Design the left half of an unmanned aircraft's centre wing, which joins pod, outer wing and tail boom. Datum in mm: x from the middle plane, y aft from the leading edge, z from the pod's seat.

- Section: leading edge at z 20, chord 335, thickness 60, camber 17, to x 426, where a 3 mm plywood rib closes it. The right half meets it at x 0.
- Carbon spars: 25 mm at y 93, z 40; 10 mm at y 210, z 35. They bring 80 N m from the outer wing at 4 g.
- Pod screws: M5 at x 76, y 115 and 196, in 7 mm sleeves; 600 N on the front one.
- Boom: 20 mm tube at x 328, front end at y 210, z −7, falling 1° aft. It brings 28 N m, must come out in the field, and has an M4 cross bolt 60 mm behind its front end. Its leads enter the wing.
- Outer wing's lock: M4 screw at x 411, y 139.
- Pod's fairings: they take the section's place ahead of y 70 out to x 100, and aft of y 228 out to x 86, narrowing to x 75 at the trailing edge.
- Leads to the pod: a 26 × 12 mm socket, its length fore and aft, at x 24, y 158.
- 0 to 40 °C; 60 a year; no moulds.

The spars bend; this shell must hold the air's shape and tie spars, screws and boom together. PA12 powder printing makes skin, ribs and boom clamp as one piece without a mould.

- The skin is 0.8 mm. Nine stringers under the upper face and four on the lower, 5 mm deep, resist buckling.
- Ribs are 0.8 mm, but 2.4 mm at x 76 and x 328, where screws and boom load both spars.
- Spar bores are 0.3 mm over size, for glue inboard and for sliding outboard, since nylon grows more than carbon.
- The boom slides 123 mm into a socket with a 1.5 mm slit. Two M4 pinch bolts through ears below close it, so the tube comes out without breaking a bond. A 10 mm conduit leads its wires up into the wing.
- Bosses hold the screws' sleeves, so the nylon is not crushed.
- A lap at the middle reaches 10 mm into the right half, which is bonded on it.
- The lower skin and stringers run straight on to the end rib, under the outer wing's lock. The lock lies above z 37, and the wing's lower face there is at z 8, so it needs no blister: one reaching down to z −23 would hang 31 mm into the air for nothing.

The model, in build123d:

```python
"""Centre wing left, drawn in the aircraft's axes: the brief's datum lies at y 682, z 449."""

import math
from bisect import bisect
from functools import cache
from build123d import *

SKIN = 0.8
BOND = 0.15  # glue line
LAP = 14
PLY = 3
M4_CLEAR = 4.5
CRUSH_D = 7
POD = [
    (5, 1, 333, 334, 335, 1.0),
    (25, 35, 288, 334, 387, 1.0),
    (70, 57, 266, 336, 427, 1.0),
    (130, 74, 255, 340, 459, 1.0),
    (210, 87, 248, 346, 485, 0.95),
    (310, 97, 245, 354, 497, 0.85),
    (410, 102, 245, 362, 498, 0.72),
    (510, 102, 245, 372, 495, 0.62),
    (604, 102, 245, 388, 490, 0.54),
    (650, 99, 246, 430, 494, 0.5),
    (682, 96, 247, 470, 499, 0.48),
    (705, 94, 248, 493, 503, 0.47),
    (752, 92, 249, 508, 512, 0.45),
    (910, 86, 252, 497, 502, 0.45),
    (1017, 75, 252, 476, 493, 0.55),
    (1095, 67, 252, 455, 484, 0.7),
]
NOSE = POD[0][0]
SADDLE = (752, 910)
ROOT_BLEND = [(78, 14), (86, 12), (92, 7), (96, 2.5), (100, 0)]  # x, and how far the wing's nose swells into the pod
SEAT_TOP, WING_BOLT_X, WING_BOLT_Y, WING_BOLT_GRIP = 449, 76, (797, 878), 22  # the bolts stand close to the flanks, which hang from the seat
JOINT_X, PANEL_SPLIT, TIP_X, HALF_SPAN = 426, 745, 1275, 1300  # an outer panel is in two lengths
WING = {0: (682, 469, 335, 60, 17, 0), JOINT_X: (682, 469, 335, 60, 17, 0), TIP_X: (682, 483, 270, 38, 8, 8), HALF_SPAN: (700, 480, 226, 7, 0, 4)}
BOOM_X = 328
TAIL_Z = 428
FIN = {
    z: (y, BOOM_X, chord, thick, 0, 0)
    for z, y, chord, thick in [(330, 1825, 157, 12), (415, 1699, 249, 23), (441, 1698, 246, 24), (625, 1862, 172, 15), (640, 1878, 164, 13.5), (650, 1894, 153, 12), (657, 1922, 128, 9), (662, 1965, 88, 5), (666, 2030, 25, 2)]
}
SPAR_AT = (775, 489)
SPAR_D = 25
SPAR_END = 1035
REAR_SPAR_AT = (892, 484)
REAR_SPAR_D = 10
RIB = 0.8
CENTRE_RIBS = (102, 160, 215, 272)
TIP_RIBS = (835, 930, 1025, 1120, 1255)
STOUT_RIB, STOUT_RIBS = 2.4, (WING_BOLT_X, BOOM_X)  # they tie the bolts and the booms to both spars
LEAD_WAYS = {WING_BOLT_X: ((850, 486), 28), BOOM_X: ((846, 484), 14)}
HOLLOW_TO, LAP_TO = 0.975, 0.94  # share of the chord at which the solid trailing edge begins: in wing and tailplane; in fins, laps and tips
CENTRE_STRINGERS = 5, {1: [0.15 + 0.075 * k for k in range(9)], -1: [0.2 + 0.13 * k for k in range(4)]}
CENTRE_PLUG_AT = (24, 840)
PLUG_SIZE = (26, 12, 12)
PLUG_FLANGE = (32, 0.3)
PLUG_SEAT = 0.5
TAB_SIZE, TAB_Z = (16, 5), 492
LOCK_AT, LOCK_TOP = (411, 821), TAB_Z + TAB_SIZE[1] / 2 + WING_BOLT_GRIP
BOOM_D, BOOM_BORE, BOOM_RISE = 20, 18, 1
BOOM_ENTRY = 1697
BOOM_FRONT = 805
BOOM_BOLT, PYLON_END, SOCKET_D, BOOM_GRIP = 745, 682, 24, 28  # ahead of the fin
CLAMP_AT, CLAMP_EARS, CLAMP_DROP, CLAMP_SLIT = (PYLON_END + 8, BOOM_FRONT - 16), (13, 11), 16, 1.5  # pinch bolts; width and length of their ears
CONDUIT_AT, CONDUIT_TOP, CONDUIT_D = BOOM_FRONT + 34, (BOOM_X - 14, 470), 10  # it leans inboard, to miss the boom's rib


def sin(degrees):
    return math.sin(math.radians(degrees))


def cos(degrees):
    return math.cos(math.radians(degrees))


def frame(origin, x, z):
    return Plane(origin, x_dir=x, z_dir=z).location


def spot(place, x=0, y=0, z=0):
    return (place * Pos(x, y, z)).position


def way(place, x=0, y=0, z=0):
    return spot(place, x, y, z) - place.position


def rod(a, b, d):
    a, b = Vector(a), Vector(b)
    return Solid.make_cylinder(d / 2, (b - a).length, Plane(a, z_dir=b - a))


def slab(xs=(-1400, 1400), ys=(-100, 2200), zs=(0, 800)):
    return Solid.make_box(xs[1] - xs[0], ys[1] - ys[0], zs[1] - zs[0], Plane((xs[0], ys[0], zs[0])))


def about(middle, width):
    return middle - width / 2, middle + width / 2


def pod_row(y):
    """The pod's sizes at y, on curves through the rows that never overshoot them."""
    us = [math.sqrt(row[0] - NOSE) for row in POD]
    u = math.sqrt(max(y - NOSE, 0))
    k = min(bisect(us, u), len(us) - 1) - 1
    h, t, sizes = us[k + 1] - us[k], (u - us[k]) / (us[k + 1] - us[k]), []
    for column in list(zip(*POD))[1:]:
        rates = [(b - a) / (q - p) for a, b, p, q in zip(column, column[1:], us, us[1:])]
        slopes = [rates[0], *(2 * p * q / (p + q) if p * q > 0 else 0 for p, q in zip(rates, rates[1:])), rates[-1]]
        sizes.append((1 + 2 * t) * (1 - t) ** 2 * column[k] + t * t * (3 - 2 * t) * column[k + 1] + h * t * (1 - t) * ((1 - t) * slopes[k] - t * slopes[k + 1]))
    return sizes


def foil_row(stations, at):
    keys = sorted(stations)
    k = min(max(bisect(keys, at), 1), len(keys) - 1)
    t = (at - keys[k - 1]) / (keys[k] - keys[k - 1])
    return [a + (b - a) * t for a, b in zip(stations[keys[k - 1]], stations[keys[k]])]


def foil_point(stations, at, s, side=0, inset=0):
    """A NACA four-digit section at the share s of its chord: side 1 is the upper face, -1 the lower, 0 the camber line."""
    lead, level, chord, thick, camber, rise = foil_row(stations, at)
    half = 5 * thick * (0.2969 * math.sqrt(s) - 0.126 * s - 0.3516 * s**2 + 0.2843 * s**3 - 0.1015 * s**4) + 0.3 * s
    line = camber * (s * (0.8 - s) / 0.16 if s < 0.4 else (0.2 + 0.8 * s - s * s) / 0.36) + rise * s
    turn, swept = math.atan2(math.sqrt(s), 0.1), 2.2 if stations is FIN else 1
    return lead + s * chord + swept * inset * math.cos(turn), level + line + side * (half - inset * math.sin(turn))


def foil_outline(stations, at, inset=0, hollow_to=LAP_TO):
    """The section lying on XY; an inner one stops short of the solid trailing edge."""
    last, count = hollow_to if inset else 1, 11
    points = [(*foil_point(stations, at, last * (1 - cos(90 * k / count)), math.copysign(1, k), inset), 0) for k in range(-count, count + 1)]
    return Wire([Edge.make_spline(points, parameters=list(range(len(points)))), Edge.make_line(points[-1], points[0])])


def span_body(stations, xs, inset=0, hollow_to=LAP_TO):
    return Solid.make_loft([Plane.YZ.offset(x).location * foil_outline(stations, x, inset, hollow_to) for x in xs], ruled=True)


def span_room(stations, xs):
    return span_body(stations, xs, SKIN, HOLLOW_TO)


BOOM = frame((BOOM_X, BOOM_ENTRY, TAIL_Z), (1, 0, 0), (0, -cos(BOOM_RISE), sin(BOOM_RISE)))  # z forward, y up
CENTRE_PLUG = frame((*CENTRE_PLUG_AT, SEAT_TOP + PLUG_SEAT), (0, 1, 0), (0, 0, 1))
CONDUIT = spot(BOOM, z=CONDUIT_AT)
CONDUIT_END = Vector(CONDUIT_TOP[0], CONDUIT.Y, CONDUIT_TOP[1])


def wing_rib(x):
    """A rib with its collar for the spar, and windows ahead of and behind it."""
    depth = lambda s: foil_point(WING, x, s, 1)[1] - foil_point(WING, x, s, -1)[1]
    a, b = (Vector(foil_point(WING, x, s)) for s in (0.5 if x > TIP_RIBS[1] else 0.45, 0.58 if x > PANEL_SPLIT else 0.53))
    with BuildPart() as rib:
        with BuildSketch(Plane.YZ.offset(x)):
            with Locations((850, 490)):
                Rectangle(360, 90)
            with Locations(foil_point(WING, x, 0.13)):
                Circle(depth(0.13) / 2 - 5, mode=Mode.SUBTRACT)
            if x in STOUT_RIBS:
                with Locations(LEAD_WAYS[x][0]):
                    Circle(LEAD_WAYS[x][1] / 2, mode=Mode.SUBTRACT)
            else:
                SlotCenterPoint((a + b) / 2, b, depth(0.58) - 9, mode=Mode.SUBTRACT)
            if x < PANEL_SPLIT:
                with Locations(foil_point(WING, x, 0.77)):
                    Circle(depth(0.8) / 2 - (9 if x in STOUT_RIBS else 4), mode=Mode.SUBTRACT)
        extrude(amount=(STOUT_RIB if x in STOUT_RIBS else RIB) / 2, both=True)
        if x < SPAR_END:
            add(rod((x - 4, *SPAR_AT), (x + 4, *SPAR_AT), SPAR_D + 3))
    return rib.part


def stringers(sizes, xs, lower_end):
    """Blades under the skin, each at one share of the chord."""
    (depth, shares), corners = sizes, ((1, 1), (-1, 1), (-1, -1), (1, -1))
    section = lambda x, y, z: Wire.make_polygon([(x, y + u * RIB / 2, z + v * (SKIN + depth)) for u, v in corners])
    return [Solid.make_loft([section(x, *foil_point(WING, x, s, side)) for x in ends], ruled=True) for side, ends in ((1, xs), (-1, (xs[0], lower_end))) for s in shares[side]]


def plug_window(depth):
    return slab(about(0, PLUG_SIZE[0] + 2 * BOND), about(0, PLUG_SIZE[1] + 2 * BOND), depth)


def pod_notches(grow):
    """Where the centre wing gives way to the pod's fairings."""
    side = lambda y: (pod_row(y)[0] if y > SADDLE[0] + 5 else ROOT_BLEND[-1][0]) + 0.6 + grow
    with BuildPart() as notches:
        with BuildSketch(Plane.XY.offset(420)):
            for ys in ((670, SADDLE[0] + 0.6 + grow), (1025, 965, SADDLE[1] - 0.6 - grow)):
                with BuildLine():
                    Polyline(*[(side(y), y) for y in ys], (-30, ys[-1]), (-30, ys[0]), close=True)
                make_face()
        extrude(amount=120, dir=(0, 0, 1))
    return notches.part


@cache
def centre_half():
    (lx, ly), lock, r = LOCK_AT, (TAB_Z + TAB_SIZE[1] / 2, 540), SOCKET_D / 2
    rib_face, (ears, ear) = JOINT_X - PLY - BOND, CLAMP_EARS
    with BuildPart() as pylon:
        with BuildSketch(Plane(BOOM * frame((0, 0, 0), (0, 0, 1), (1, 0, 0)))):
            with BuildLine():
                cone = TangentArc((BOOM_FRONT + 30, r), (BOOM_FRONT + 66, 0), tangent=(1, 0))
                Polyline(cone @ 1, (PYLON_END, 0), (PYLON_END, r), cone @ 0)
            make_face()
        revolve(axis=Axis(BOOM.position, way(BOOM, z=1)))
        with BuildSketch(Plane.YZ.offset(BOOM_X)):
            Polygon((CONDUIT.Y - 18, CONDUIT.Z), (1006, CONDUIT.Z), (1000, 471), (CONDUIT.Y - 30, 471), align=None)
        extrude(amount=2, both=True)
        add(rod(CONDUIT, CONDUIT_END, CONDUIT_D + 3))
        add([BOOM * slab(about(0, ears), (-CLAMP_DROP - ear / 2, 0), about(z, ear)) for z in CLAMP_AT])
        add(BOOM * rod(*[(x, 0, BOOM_BOLT) for x in about(0, BOOM_GRIP)], 10))
    with BuildPart() as room:
        add(span_room(WING, (-1, JOINT_X + 1)))
        add(pod_notches(SKIN), mode=Mode.SUBTRACT)
        add([wing_rib(x) for x in CENTRE_RIBS + STOUT_RIBS], mode=Mode.SUBTRACT)
        add(stringers(CENTRE_STRINGERS, (LAP - 3, rib_face), rib_face), mode=Mode.SUBTRACT)
        add([rod((x - 4, *REAR_SPAR_AT), (x + 4, *REAR_SPAR_AT), REAR_SPAR_D + 3) for x in CENTRE_RIBS + STOUT_RIBS], mode=Mode.SUBTRACT)
        add([rod((WING_BOLT_X, y, 440), (WING_BOLT_X, y, 540), 13.5) for y in WING_BOLT_Y], mode=Mode.SUBTRACT)
        add(rod((lx, ly, lock[0]), (lx, ly, lock[1]), CRUSH_D + 5.5) + slab((lx, rib_face), about(ly, 6), lock), mode=Mode.SUBTRACT)  # the lock's boss bears on the end rib
    with BuildPart() as half:
        add(span_body(WING, (0, JOINT_X)))
        add(pylon.part)
        add(pod_notches(0), mode=Mode.SUBTRACT)
        add(room.part, mode=Mode.SUBTRACT)
        add([rod((WING_BOLT_X, y, SEAT_TOP), (WING_BOLT_X, y, 465), 15) for y in WING_BOLT_Y])
        add(CENTRE_PLUG * slab(about(0, PLUG_FLANGE[0]), about(0, PLUG_SIZE[1] + 3), (PLUG_SEAT, PLUG_SIZE[2] - 1)))
        add(rod((lx, ly, LOCK_TOP - 5), (lx, ly, LOCK_TOP), CRUSH_D + 4))
        add([rod((-1, *at), (JOINT_X - 30, *at), d + 2 * BOND) for at, d in ((SPAR_AT, SPAR_D), (REAR_SPAR_AT, REAR_SPAR_D))], mode=Mode.SUBTRACT)
        add([rod((WING_BOLT_X, y, 440), (WING_BOLT_X, y, 480), CRUSH_D + 2 * BOND) + rod((WING_BOLT_X, y, SEAT_TOP + WING_BOLT_GRIP), (WING_BOLT_X, y, 540), 10.6) for y in WING_BOLT_Y], mode=Mode.SUBTRACT)
        add([CENTRE_PLUG * plug_window((-1, 20)), rod((lx, ly, TAB_Z), (lx, ly, 540), CRUSH_D + 2 * BOND)], mode=Mode.SUBTRACT)
        add(BOOM * rod((0, 0, PYLON_END - 1), (0, 0, BOOM_FRONT), BOOM_D + 0.3), mode=Mode.SUBTRACT)
        add(BOOM * rod((0, 0, BOOM_FRONT - 1), (0, 0, BOOM_FRONT + 40), BOOM_BORE), mode=Mode.SUBTRACT)
        add([rod(CONDUIT, CONDUIT_END, CONDUIT_D), BOOM * rod((-20, 0, BOOM_BOLT), (20, 0, BOOM_BOLT), 4.3)], mode=Mode.SUBTRACT)
        add(BOOM * slab(about(0, CLAMP_SLIT), (-30, 0), (PYLON_END - 1, BOOM_FRONT + 12)), mode=Mode.SUBTRACT)  # two pinch bolts draw it shut on the boom
        add([BOOM * rod((-20, -CLAMP_DROP, z), (20, -CLAMP_DROP, z), M4_CLEAR) for z in CLAMP_AT], mode=Mode.SUBTRACT)
    return half.part


def spigot(x, ys=(600, 1100)):
    """The lap that reaches from one length of wing into the next, toward -x; it tapers for a lead-in."""
    with BuildPart() as lap:
        add(Solid.make_loft([Plane.YZ.offset(at).location * foil_outline(WING, x, SKIN + BOND + lead) for at, lead in ((x - LAP + 4, 0.4), (x, 0))], ruled=True))
        add(span_body(WING, (x, x + 3), SKIN / 2))
        add(slab(ys=ys), mode=Mode.INTERSECT)
        add(span_body(WING, (x - LAP, x + 4), 2 * SKIN + BOND + 0.5), mode=Mode.SUBTRACT)
    return lap.part


@cache
def make_centre_wing_left():
    with BuildPart() as wing:
        add(centre_half())
        add(spigot(0, (SADDLE[0] + 3, SADDLE[1] - 3)))
    return wing.part


result = make_centre_wing_left()
```
